Datum for this one: the pivot of a mixer's speed lever, measured along its arm.

The part brings mains current from a lead to a moving contact. It lies on the arm's flat face, where two 1.6 mm plastic pegs stand at 7.3 and 10.6 mm; a hub of 5.2 mm radius is in the way nearer the pivot. The fixed contacts form a track at 27 mm radius, 2.2 mm away from the arm's face. A bought rivet runs on them: domed head 3 mm across and 0.8 high, shank 1.5.

The live lead comes through an eye in the arm at 10.3 mm, 5 mm to one side, and is soldered there. Contact force should be about 0.6 N, held through years of sweeps over six contacts. Current 2.1 A at 120 V. 300,000 a year.

Spring and conductor in one piece means phosphor bronze, stamped and bent from 0.2 mm strip.

The root is flat, with two 1.7 mm holes for the pegs, so it cannot turn on the arm. A tag to one side has a 1.1 mm hole for the lead. Solder and heat thus stay off the spring.

From 13.5 mm the finger slopes down by 1.2 mm, which is the 2.2 mm gap less the rivet's head and the strip. It is flat again from 24.5 mm, so the rivet at 27 mm meets the contacts squarely. The width falls from 5.2 to 3 mm, following the bending moment.

Over 13.5 mm the finger gives about 0.4 N/mm, so 0.6 N needs roughly 1.5 mm of extra set before fitting; the shape here is the fitted one. The stress at the knee is 0.6 N x 13.5 mm / 0.035 mm³ = 230 MPa, well within hard bronze. A thicker strip would make the force depend more on small errors in height.

The model, in FreeCAD:

```python
"""Wiper. z = 0 is the arm's face and +z points to the contacts, so the finger's slope down from the arm is a rise here."""

import math
import FreeCAD as App
import Part
from FreeCAD import Vector

BOARD_FACE = -1
CONTACT_R = 27
CONTACT_T = 0.8
RIVET_H = 0.8
RIVET_SHANK = 1.5
WIPER_T = 0.2
WIPER_PEGS = (7.3, 10.6)
WIPER_KNEE = 13.5
WIPER_FOOT = 24.5
WIRE_EYE = (10.3, 5)
WIPER_DROP = 2 - BOARD_FACE - CONTACT_T - RIVET_H - WIPER_T
WIPER_RISE = math.degrees(math.atan2(WIPER_DROP, WIPER_FOOT - WIPER_KNEE))


def wiper_outline(stretch=0):
    """x runs from the pivot along the arm, and in the flat the finger is longer by stretch; the live wire's tag stands out to one side."""
    (x, y), end = WIRE_EYE, CONTACT_R + 1.8 + stretch
    half = [(WIPER_KNEE - 1.5, 3), (WIPER_KNEE - 1, 2.6), (WIPER_KNEE + 1, 2.6), (WIPER_FOOT - 1, 1.5), (end, 1.5)]
    root = [(WIPER_PEGS[0] - 1.9, -3), (WIPER_PEGS[0] - 1.9, 3), (x - 1.5, 3), (x - 1.5, y + 1.5), (x + 1.5, y + 1.5), (x + 1.5, 3)]
    return root + half + [(x, -y) for x, y in reversed(half)]


def wiper_holes(stretch=0):
    return [*[(1.7, (r, 0)) for r in WIPER_PEGS], (1.1, WIRE_EYE), (RIVET_SHANK + 0.1, (CONTACT_R + stretch, 0))]


t = WIPER_T
lean = t * math.tan(math.radians(WIPER_RISE / 2))
profile = [
    (0, 0),
    (WIPER_KNEE, 0),
    (WIPER_FOOT, WIPER_DROP),
    (30, WIPER_DROP),
    (30, WIPER_DROP + t),
    (WIPER_FOOT - lean, WIPER_DROP + t),
    (WIPER_KNEE - lean, t),
    (0, t),
]
points = [Vector(x, -8, z) for x, z in profile]
strip = Part.Face(Part.makePolygon(points + points[:1])).extrude(Vector(0, 16, 0))

points = [Vector(x, y, -1) for x, y in wiper_outline()]
plan = Part.Face(Part.makePolygon(points + points[:1])).extrude(Vector(0, 0, 4))

wiper = strip.common(plan)
for d, (x, y) in wiper_holes():
    wiper = wiper.cut(Part.makeCylinder(d / 2, 4, Vector(x, y, -1)))

result = wiper
Part.show(result)
```
